Operators want to see at a glance whether a coil turnstile stands at a station. The fixed base has one mark for this, and the turning deck needs a pointer at each of its three lugs.

Heights are measured down from the deck's top face, radii from the slewing axis.

- The deck lug ends in a flat vertical face at radius 800, about 185 wide and 55 high.
- The mark is a vertical groove 6 wide in the edge of the base's own lug, at radius 780. It runs from 140 to 190 down.
- The pointer passes just outside that lug at every index and must not hide the mark.
- It should survive a snagged strap that pulls outward on its tip with 200 N.
- Quantity: 30 a year.

The mark sits well below the deck, so the pointer is a flat strip that hangs from the lug's end face. It is laser cut from 8 mm S355, 20 wide and 120 long.

Its top is 4 below the deck's upper face and its tip 124 down. That leaves 16 mm above the base's lug, and the whole groove stays in sight. The last 20 mm narrows to a tip 4 wide, so on station 1 mm of the 6 mm groove shows on either side.

Two M6 screws, 25 apart, keep it from swinging round. A 200 N pull at the tip acts 84 below the lower screw, which makes 16.8 N m. Across the 6.6 hole the strip has 143 mm³ left, so the stress is about 118 N/mm², a third of yield.

The model, in CadQuery:

```python
"""Pointer, drawn flat. Y points up and is 0 at the strip's top, 4 below the deck's top face; Z points outward from the lug's end face.
DECK_Z and the heights worked out from it are measured up from the underside of the base."""

import cadquery as cq

DECK_Z = 605
DECK_T = 55
DECK_TOP = DECK_Z + DECK_T
POINTER, POINTER_SCREW_Z = (20, 120, 8), (DECK_TOP - 15, DECK_TOP - 40)
POINTER_TOP = DECK_TOP - 4
THREAD = {4: (0.7, 4.5), 5: (0.8, 5.5), 6: (1, 6.6), 8: (1.25, 9), 10: (1.5, 11), 12: (1.75, 13.5), 16: (2, 17.5), 20: (2.5, 22), 24: (3, 26), 30: (3.5, 33)}

width, length, thickness = POINTER
pointer = (
    cq.Workplane("XY")
    .polyline([(width / 2, 0), (-width / 2, 0), (-width / 2, width - length), (-2, -length), (2, -length), (width / 2, width - length)])
    .close()
    .pushPoints([(0, z - POINTER_TOP) for z in POINTER_SCREW_Z])
    .circle(THREAD[6][1] / 2)
    .extrude(thickness)
)

result = pointer
```
